A tilting camera bar is driven through a worm, and this wheel turns the bar's shaft. Axial positions are from the plane of the worm's axis.

- Worm: hardened and polished steel, single start, right-handed, module 1.5, 20.8 mm pitch diameter, 4.1° lead angle.
- Shaft centres are 48 mm apart; the ratio is 50:1.
- The wheel's seat on the shaft is 14.03 mm in diameter. A 5 mm wide key stands 2 mm above it, with 11 mm of straight length.
- Thrust faces stand at −6.1 and +13.0 mm.
- The round pocket is 82 mm across.
- 15 N m rated and 20 N m stalled, at 3.6 rpm, in oil.
- The bar sweeps 180°, so the same teeth always work.
- Our gear hobber feeds only straight across a blank.
- 25 a year.

Slow sliding against hardened steel calls for phosphor bronze. At stall the teeth carry 20 / 0.0376 = 530 N, always on the same part of the rim. I want them to bear along lines, so the rim is turned with a throat of 8.9 mm radius that wraps the worm.

The hobber's straight feed would cut that throat away. The 50 teeth are therefore gashed and finished with ball cutters in a dividing head. At 25 wheels a year the extra time is bearable.

The rim is 12 mm wide and 79.7 mm across. A 30 mm hub extends to 12.9 mm, which leaves 0.1 mm to each thrust face. The 14 mm bore presses on to the shaft. If the press fit carried nothing, the key's flank would see 20,000 / 8 / (2 × 11) = 114 MPa at stall, so both are used.

The part in CadQuery (millimetres):

```python
"""Worm wheel."""

import math
import cadquery as cq

SIDES = (1, -1)  # the two flanks of a tooth gap


def cos(degrees):
    return math.cos(math.radians(degrees))


def tan(degrees):
    return math.tan(math.radians(degrees))


MODULE, TEETH, CENTRES, WHEEL_W, WHEEL_HUB, WHEEL_BORE, WHEEL_ROOT, BACKLASH = 1.5, 50, 48, 12, 30, 14, 1.2, 0.12
LEAD_ANGLE = 4.1
WHEEL_PCD, WORM_LEAD = MODULE * TEETH / cos(LEAD_ANGLE), math.pi * MODULE / cos(LEAD_ANGLE)
WORM_PCD = round(2 * CENTRES - WHEEL_PCD, 1)
WHEEL_THROAT, WHEEL_D = WHEEL_PCD + 2 * MODULE, WHEEL_PCD + 3 * MODULE  # the rim wraps the worm, so the teeth bear along lines: 290 MPa at the rated torque with one pair carrying, 330 stalled
COVER_FROM = 14
BUSH_WALL = 1
KEY_W = 5


def wheel_flank(side, reach, z):
    """The point of a wheel's flank, at z across its face, that the worm touches so far from its own axis toward the wheel's. The gap lies on +x."""
    radius = math.hypot(reach, z)
    thread = side * (WORM_LEAD / 4 + BACKLASH / 2 - (radius - WORM_PCD / 2) * tan(20)) + WORM_LEAD * math.atan2(z, reach) / math.tau
    slope = -side * tan(20) * reach / radius - WORM_LEAD * z / math.tau / radius ** 2
    contact = (CENTRES - WHEEL_PCD / 2 - reach) / slope
    turn = 2 * (thread - contact) / WHEEL_PCD
    x, y = CENTRES - reach, contact
    return cq.Vector(x * math.cos(turn) - y * math.sin(turn), x * math.sin(turn) + y * math.cos(turn), 0)


def wheel_gap(z):
    root, top = (math.sqrt((WORM_PCD / 2 + height * MODULE) ** 2 - z ** 2) for height in (WHEEL_ROOT, -1.1))
    top = max(top, CENTRES - WHEEL_D / 2)
    left, right = ([wheel_flank(side, reach, z) for reach in (root, (root + top) / 2, top)] for side in SIDES)
    feet = [(near[0] * 3 + far[0]).normalized() * (CENTRES - root) for near, far in ((right, left), (left, right))]
    return (
        cq.Workplane("XY", origin=(0, 0, z))
        .moveTo(left[0].x, left[0].y)
        .threePointArc(left[1], left[2])
        .lineTo(right[2].x, right[2].y)
        .threePointArc(right[1], right[0])
        .lineTo(feet[0].x, feet[0].y)
        .lineTo(feet[1].x, feet[1].y)
        .close()
        .val()
    )


WHEEL_HUB_END, KEYWAY_TOP = COVER_FROM - BUSH_WALL - 0.1, WHEEL_BORE / 2 + 2.3
THROAT_R = CENTRES - WHEEL_THROAT / 2


def wheel_blank():
    return (
        cq.Workplane("XZ")
        .polyline([
            (WHEEL_BORE / 2, -WHEEL_W / 2),
            (WHEEL_D / 2, -WHEEL_W / 2),
            (WHEEL_D / 2, WHEEL_W / 2),
            (WHEEL_HUB / 2, WHEEL_W / 2),
            (WHEEL_HUB / 2, WHEEL_HUB_END),
            (WHEEL_BORE / 2, WHEEL_HUB_END),
        ])
        .close()
        .revolve(360, (0, 0, 0), (0, 1, 0))
        .edges(cq.selectors.RadiusNthSelector(0))
        .chamfer(0.4)
    )


throat = cq.Workplane("XZ").moveTo(CENTRES, 0).circle(THROAT_R).revolve(360, (0, 0, 0), (0, 1, 0))
gap = cq.Solid.makeLoft([wheel_gap(k * (WHEEL_W + 0.4) / 4) for k in range(-2, 3)])
gaps = cq.Workplane("XY").polarArray(0, 180 / TEETH, 360, TEETH).eachpoint(lambda loc: gap.moved(loc))
keyway = (
    cq.Workplane("XY", origin=(0, 0, -WHEEL_W))
    .box(KEYWAY_TOP, KEY_W, WHEEL_W + WHEEL_HUB_END, centered=(False, True, False))
)

result = wheel_blank().cut(throat).cut(gaps).cut(keyway)
```
